- Where a bridge's slide runs past its limit, a shock absorber hits this part.
- It stands on the floor of a channel 68 mm wide. An end block stands behind it. On the belt's side, the block's face is open from 18 mm beside the middle line outward. At the belt's idler end, a slot 20.2 mm high also runs from that side to 7 mm past the middle line, its mid-height 17.5 mm above the floor.
- Datum: the end block's face and the channel's floor, on the middle line. The absorber must touch 30 mm in front of that face.
- The absorber's axis is 20.5 mm above the floor, and its striker cap is 22 mm in diameter.
- The floor has two M5 threads, 6 mm deep, 15 mm from the end block and 11 mm to each side.
- A toothed belt runs 60 mm above the floor.
- Energy: 165 J over a stroke of 25 mm.
- 160 a year.

165 J over 25 mm means a mean force of 6.6 kN. Two M5 screws in 6 mm of thread shouldn't take that, so the stop fills the whole 30 mm to the end block and passes the blow straight on. The screws only keep it in place.

It is a plain block of 6061-T6, 30 x 40 x 35 mm, milled in two set-ups. The 22 mm striker lands fully on the 40 x 35 mm face, nearly at mid-height. Through the two screw holes about 820 mm² of section remain, so the mean stress is only 8 MPa. At the idler end the stop bridges the slot in the end block. About 860 mm² of its back still bear there, so the mean pressure is about 8 MPa too.

The screws go down from above in 10 mm counterbores that leave 14 mm under their heads. An M5 x 20 then uses the 6 mm of thread in full. The top stays 25 mm below the belt.

The model, in FreeCAD:

```python
"""End stop. The struck face is x = 0."""

import FreeCAD as App
import Part
from FreeCAD import Vector

Y_L = 1380
Y_END = 485  # a carriage's middle when its shock absorber meets the stop
ABSORBER_HEAD = 10
STROKE = 25
ABSORBER_X = 140
REACH = ABSORBER_X + STROKE + ABSORBER_HEAD
STOP_W, STOP_H, STOP_SCREW, STOP_GRIP = 40, 35, (15, 11), 14  # each stop bears on its end block; its screws only keep it in place
STOP_L = Y_L / 2 - Y_END - REACH
CLEAR = {3: 3.4, 4: 4.5, 5: 5.5, 6: 6.6, 8: 9}
SINK = {4: 8, 5: 10, 6: 11, 8: 15}
PZ = Vector(0, 0, 1)


def sunk(point, size, thickness, grip):
    """A counterbored hole that leaves the grip under the screw's head."""
    head = Part.makeCylinder(SINK[size] / 2, thickness - grip, point, -PZ)
    shank = Part.makeCylinder(CLEAR[size] / 2, thickness, point, -PZ)
    return head.fuse(shank)


stop = Part.makeBox(STOP_L, STOP_W, STOP_H, Vector(0, -STOP_W / 2, 0))
for y in (-STOP_SCREW[1], STOP_SCREW[1]):
    stop = stop.cut(sunk(Vector(STOP_SCREW[0], y, STOP_H), 5, STOP_H, STOP_GRIP))

result = stop.removeSplitter()
Part.show(result)
```
